Needed: the right end wall of a welded water tank, through which heater, sensors and a push rod enter. Heights are from the tank's inside floor, y from the middle of the wall.

- It closes a folded trough of 1.5 mm stainless sheet, 294 mm wide inside and 297 outside, with its underside at -1.5 mm.
- The rim's top is at 234 mm. The rim must lie on a deck whose top is at 232.5 mm and whose opening starts 3 mm outside the wall's wet face. The trough's own rim starts 150 mm to each side of the middle and reaches 16 mm past that face.
- Heater: two M14 glands at y = 35 and 75, height 15.5.
- Sensors: M10 glands at y = -65, -35 and 104, height 15.5, and at y = -50, height 71.5.
- Rod guide: M20 thread at y = 0, height 209.5, with about 13 N of side load.
- Flat seals lie on the wet face, up to 30 mm across at the rod guide; the gland at y = 104 seals on the dry face.
- Water stands 178.5 mm deep, up to 100 °C, and is cleaned with detergent.
- 1,000 a year.

Hot water on one face and welds on three edges call for the same stainless 304 as the trough, in the same 1.5 mm so that both edges melt alike. The blank is laser cut, holes included, and folded once.

The upright wall is 297 mm wide and reaches down to -1.5 mm, so its edges finish flush with the trough's outside. The corner seams are then straight and open to the torch. The top folds outward into a flange reaching 16 mm from the wet face, which laps 13 mm over the deck. Only this flange runs on past the wall, to 300 mm, to meet the trough's own rim.

Each hole is 0.5 mm larger than its thread: 14.5, 10.5 and 20.5 mm. The glands drop in freely, and the flat seals bear on plain sheet around them.

CAD program (OpenSCAD, mm):

```openscad
// Tank drive end. x runs outward from the wet face; z = 0 lies 63.5 mm below the tank's inside floor.

$fn = 96;

T = 1.5;
DECK_Z = 296;
RIM_Z = DECK_Z + T;
TANK_L = 294;
TANK_H = 234;
FLANGE_RIGHT = 16;
FLOOR_Z = RIM_Z - TANK_H;
HEATER_Y = 55;
HEATER_Z = 79;
HEATER_LEGS = [-20, 20];
ROD_Z = 273;
PROBE_AT = [-65, HEATER_Z];
LEVEL_AT = [-50, 135];
GUARD_AT = [-35, HEATER_Z];
BULB_AT = [104, HEATER_Z];
GUIDE_THREAD = 20;
eps = 0.01;

function arc(centre, r, from, to, steps = $fn / 4) =
    [for (i = [0 : steps])
        let (a = from + (to - from) * i / steps)
        centre + r * [cos(a), sin(a)]];

// Wall and flange in section, bent with an inner radius of T.
module profile(flange) {
    bend = [2 * T, RIM_Z - 2 * T];
    polygon(concat(
        [[T, FLOOR_Z - T], [0, FLOOR_Z - T]],
        arc(bend, 2 * T, 180, 90),
        [[flange, RIM_Z], [flange, DECK_Z]],
        arc(bend, T, 90, 180)
    ));
}

module tank_end(flange) {
    length = TANK_L + 4 * T;
    difference() {
        rotate([90, 0, 0])
            linear_extrude(length, center = true)
                profile(flange);
        // only the flange runs on, to meet the tank's
        for (y = [-length / 2, length / 2])
            translate([0.3 - 2 * T, y - T, 0])
                cube([4 * T, 2 * T, 2 * RIM_Z]);
    }
}

// Clearance hole for a thread, through the wall.
module hole(y, z, thread) {
    translate([-eps, y, z])
        rotate([90, 0, 90])
            cylinder(h = T + 2 * eps, r = thread / 2 + 0.25);
}

difference() {
    tank_end(FLANGE_RIGHT);
    for (y = HEATER_LEGS)
        hole(HEATER_Y + y, HEATER_Z, 14);
    for (at = [PROBE_AT, LEVEL_AT, GUARD_AT, BULB_AT])
        hole(at[0], at[1], 10);
    hole(0, ROD_Z, GUIDE_THREAD);
}
```
